Four places in a wafer pod's base ring need a ledge for the door's latch fingers to pull on, 20,000 pieces a year. Each goes from below into a seat 36.3 mm long and 10 mm wide, and closes it flush with the ring's underside. Measure outward from the seat's inner edge and up from that underside. Three ribs of the polycarbonate ring, at the middle and 16.5 mm to each side, end 6.5 mm up over the first 3.7 mm and 2.5 mm up beyond. Two fingers, 10 mm wide and 6 mm apart, slide in 4.4 mm deep with their undersides about 5.8 mm up. They then tilt 4.5 degrees, tips down, and settle 5.1 mm up at 2.5 mm from the edge, pulling down with 40 N in all. The ring may stand up to 0.8 mm high when they arrive.

The ledge hangs from the ribs above it, so the joint is pulled. Moulding it in the ring's own dissipative polycarbonate allows an ultrasonic weld. Pointed energy directors, 0.4 mm high, run along the top faces under all three ribs. At 0.8 mm wide and over 9 mm long each, they carry 40 N at under 2 MPa on average.

The section is an angle, 10 mm wide and 2.5 mm high, with a 3.7 mm wall rising to 6.5 mm, which follows the ribs. At 36 mm long it has 0.15 mm of room at each end.

Two sills, 13 mm wide, are cut into the wall. They slope 4.5 degrees so that the tilted fingers lie flat instead of on their tips. The first 1.1 mm falls away by 0.5 mm toward the door as a lead-in for a ring that stands high, and its edge is rounded. The lead-in starts 4.6 mm up, below the 5.0 mm at which the fingers meet a ring that stands 0.8 mm high. Between the sills a 3 mm web stays at full height to meet the middle rib.

The model, in CadQuery:

```python
"""Latch ledge. It closes a latch pocket from below. Its two sills have a lead-in, and slope as the latched fingers do.

x counts outward from the pod's middle, so the seat's inner edge lies at x = 102.6; y counts from the middle rib and z up from the ring's underside."""

import cadquery as cq

DRAFT = 1
EDGE_R = 0.8
PLAY = 0.2
RIB_T = 1.5
DOOR_GAP = 0.4
DOOR_X = 204
DOOR_Z = 0.8  # the latch draws the door up by this
PLATE_T = 3
PLATE_Z = 6
FINGER_W = 10
FINGER_GAP = 6
FULCRUM_X = 83
ROCK = 4.5
FULCRUM = cq.Vector(FULCRUM_X, 0, DOOR_Z + PLATE_Z + PLATE_T / 2)
WINDOW_W = FINGER_W + 3
LEDGE_X = DOOR_X / 2 + DOOR_GAP + PLAY
LEDGE_L, LEDGE_W, LEDGE_H, LEDGE_FLOOR, LEDGE_WALL = 36, 10, 6.5, 2.5, 3.7
LEDGE_STEPS = ((LEDGE_W, LEDGE_FLOOR), (LEDGE_WALL, LEDGE_H))
LEAD_IN_L, LEAD_IN_H = 1.3, 0.8
LEDGE_RIB_Y, DIRECTOR_H = LEDGE_L / 2 - RIB_T, 0.4


def ledge_blank(room=0):
    """An angle that fills the foot of the base frame under one pair of latch windows, or with room its seat, open toward the door."""
    blank = cq.Workplane("XY")
    for width, height in LEDGE_STEPS:
        blank = (
            blank.moveTo(LEDGE_X - room, 0)
            .rect(width + room, LEDGE_L + room, centered=(False, True))
            .extrude(height, taper=DRAFT)
        )
    return blank


crest, end = LEDGE_X + LEAD_IN_L, LEDGE_X + LEDGE_W
sill = (
    cq.Workplane("XZ")
    .polyline([(crest - 2 * LEAD_IN_L, -2 * LEAD_IN_H), (crest, 0), (end, 0), (end, LEDGE_H), (LEDGE_X - 1, LEDGE_H)])
    .close()
    .extrude(WINDOW_W / 2, both=True)
    .edges(cq.selectors.NearestToPointSelector((crest, 0, 0)))
    .fillet(EDGE_R)
    .translate((0, 0, DOOR_Z + PLATE_Z))
    .rotate(FULCRUM, FULCRUM + cq.Vector(0, 1, 0), ROCK)  # as the latched fingers tilt
)

ledge = ledge_blank()
for side in (1, -1):
    ledge = ledge.cut(sill.translate((0, side * (FINGER_W + FINGER_GAP) / 2, 0)))

# Energy directors under the frame's three ribs, drawn as moulded; the weld melts them down
for width, height in LEDGE_STEPS:
    for y in (-LEDGE_RIB_Y, 0, LEDGE_RIB_Y):
        director = (
            cq.Workplane("YZ", origin=(LEDGE_X + PLAY, y, height))
            .polyline([(-DIRECTOR_H, 0), (DIRECTOR_H, 0), (0, DIRECTOR_H)])
            .close()
            .extrude(width - 2 * PLAY)
        )
        ledge = ledge.union(director)

result = ledge
```
